Please design the inner bearing plate for a lift arm on our pallet truck's chassis.

The arm is 20 thick and swings on a 20 mm pin. The pin is held on the outside by the chassis web and on the inside by your part; the web's inner face is 22 from yours. Datum is the pin's axis, 61 above the base plate.

A steel beam that carries the lift cylinder lies on the base plate, 50 long and 40 high, with its middle 67 behind the pin. Its end butts against your part's inner side and presses down with up to 10.5 kN. The base plate is free from 40 ahead of the pin to 115 behind.

With 1500 kg on the forks the arm pulls its pin upward with about 8 kN, half of it on your part, at every lift. 600 a year.

One plate can do both jobs: hold the pin and close off the beam's end. I make it 10 mm S355, laser-cut and standing on the base plate.

The pin's half share is 4 kN. Beside the hole a 48 mm boss leaves 28 x 10 mm, so 14 MPa, and the pin bears with 20 MPa. S235 would carry that too; the load doesn't call for the better steel. I keep S355 because the truck's other 10 mm lugs are made of it, so this one can be cut from the same sheet.

The foot is 122 long, from 22 ahead of the pin to 100 behind. That gives the upward pull a long weld and takes in the whole beam. The plate stands 8 past the beam at the top and the rear, which leaves a land for a fillet weld. From there the outline runs straight to the boss.

The 20 mm hole is reamed in line with the web after welding, because welding would pull two finished holes apart. Its mouths are chamfered by 0.6 to lead the pin in.

CAD program (OpenSCAD, mm):

```openscad
// Arm lug, in the truck's coordinates: y runs back toward the forks, z up from the floor, and x = 0 is the plate's middle. The pin's axis is at y = -178.7, z = 109.

$fn = 96;
eps = 0.01;

LEAD_IN = 0.6;
BASE_Z = 48;
BEAM_W = 50;
BEAM_H = 40;
CARRIAGE_FRONT = 6;
LINK = 180;
ARM_RISE = 107;
RAISED = asin(ARM_RISE / LINK);
SHAFT_AXIS = [CARRIAGE_FRONT - 40, 216];
ARM_PIVOT = SHAFT_AXIS - LINK * [cos(RAISED), sin(RAISED)];
PIN_D = 20;
LUG_T = 10;
CYLINDER_Y = -112;
BOSS_R = 24;

// The taut outline round the pivot's boss and the sharp corners, in (y, z).
module lever() {
    front = ARM_PIVOT[0] - 22;
    back = CYLINDER_Y + BEAM_W / 2 + 8;
    hull() {
        polygon([
            [front, BASE_Z],
            [back, BASE_Z],
            [back, BASE_Z + BEAM_H + 8]
        ]);
        translate(ARM_PIVOT) circle(BOSS_R);
    }
}

// A reamed hole through the lug, with both mouths chamfered.
module pin_bore() {
    cylinder(d = PIN_D, h = LUG_T + 2, center = true);
    for (side = [0, 1])
        mirror([0, 0, side])
            translate([0, 0, LUG_T / 2 - LEAD_IN])
                cylinder(r1 = PIN_D / 2, r2 = PIN_D / 2 + LEAD_IN + eps, h = LEAD_IN + eps);
}

// A flat lug across x, with one reamed pivot.
module arm_lug() {
    rotate([90, 0, 90])
        difference() {
            linear_extrude(LUG_T, center = true) lever();
            translate(ARM_PIVOT) pin_bore();
        }
}

arm_lug();
```
